A mini centrifuge needs 10,000 of these a year, to hang its motor and rotor on three soft isolators under the deck. Measured from the centre of the motor's upward face, the motor is 27.7 mm across, with a 10 mm bearing boss 2 mm high and two M2.5 threads, 3 mm deep and 16 mm apart across the machine; the isolators' grooves, 10.4 mm across and 2 mm wide, are centred 13.7 mm lower on a 38 mm radius, 120° apart, one at the rear, each above an 11 mm washer. The drive must swing 2 mm sideways inside a rubber cover of 21.3 mm inner radius, the rotor reaches down to 5.6 mm above the face and is pulled off by its 72 mm rim with up to 25 N, and drips through the cover's 23 mm opening must leave at the front, away from the circuit board.

The isolators sit well below the motor's face, so I make a cup that drops over the motor and ends in three ears. Glass-filled nylon is stiff and stands a warm motor, and the shape moulds in one piece without slides.

- **Screw pads:** 2.3 mm thick. An M2.5 × 5 screw then enters 2.7 mm; on the 1.8 mm top around them it would enter 3.2 mm and bottom in the 3 mm thread.
- **Cup:** 18.5 mm radius at the top, which leaves about 2.8 mm to the cover.
- **Arms:** 2 mm thick and about 26 mm wide at the cup. A 25 N pull at the rim puts about 24 N on the nearest ear: 24 × 19.2 / (26 × 2² / 6) = 27 MPa, which this nylon bears easily.
- **Ear holes:** 10.4 mm, so an ear can't pass its 11 mm washer if an isolator tears.
- **Kerb:** 1.5 mm high on a 12.7 mm inner radius, outside the falling drips, with a 12 mm gap at the front.

CAD program (CadQuery, mm):

```python
"""Motor bracket."""

import math

import cadquery as cq

WALL = 2.2
RECESS_Z = 57
MOTOR_Z = 60.5
MOTOR_PITCH = 16
MOTOR_SEAT_T, BRACKET_R = 2.3, 18.5  # the drive swings 2 before its bracket meets the rubber cover
MOUNT_R, MOUNT_H, EAR_T, EAR_HOLE = 38, 16, 2, 10.4  # the ears can't pass the mount washers
MOUNT_Z = RECESS_Z - WALL - MOUNT_H


def make_motor_bracket():
    """Carries the motor, whose face is the origin and whose bearing stands proud of the top"""
    ears, top = MOUNT_Z + (MOUNT_H - EAR_T) / 2 - MOTOR_Z, MOTOR_SEAT_T - 0.5
    bracket = (
        cq.Workplane("XZ")
        .polyline([(5.05, 0), (5.05, top), (BRACKET_R, top), (BRACKET_R + 0.3, ears), (BRACKET_R - 1.7, ears), (BRACKET_R - 2, 0)])
        .close()
        .revolve(360, (0, 0, 0), (0, 1, 0))
        .faces(">Z")
        .edges(cq.selectors.RadiusNthSelector(-1))
        .fillet(1)
    )

    ear_plane = cq.Workplane("XY", origin=(0, 0, ears))
    tip = 15 - 28 / math.tan(math.radians(76.3))
    ear = (
        ear_plane.polyline([(-15, MOUNT_R - 28), (15, MOUNT_R - 28), (tip, MOUNT_R), (-tip, MOUNT_R)])
        .close()
        .extrude(EAR_T)
        .union(ear_plane.center(0, MOUNT_R).circle(EAR_HOLE / 2 + 3).extrude(EAR_T))
        .cut(ear_plane.center(0, MOUNT_R).circle(EAR_HOLE / 2).extrude(EAR_T))
        .cut(ear_plane.circle(BRACKET_R - 1).extrude(EAR_T))
    )
    for angle in (0, 120, 240):
        bracket = bracket.union(ear.rotate((0, 0, 0), (0, 0, 1), angle))

    # a kerb leads drips off at the front, clear of the board
    top_plane = cq.Workplane("XY", origin=(0, 0, top))
    kerb = (
        top_plane.circle(14)
        .circle(12.7)
        .extrude(1.5)
        .cut(top_plane.center(0, -7.5).rect(12, 15).extrude(1.5))
    )
    seats = top_plane.rarray(MOTOR_PITCH, 1, 2, 1).circle(2.7).extrude(MOTOR_SEAT_T - top)
    return (
        bracket.union(kerb)
        .union(seats)
        .copyWorkplane(cq.Workplane("XY", origin=(0, 0, MOTOR_SEAT_T)))
        .rarray(MOTOR_PITCH, 1, 2, 1)
        .hole(2 * 1.45, 5)
    )


result = make_motor_bracket()
```
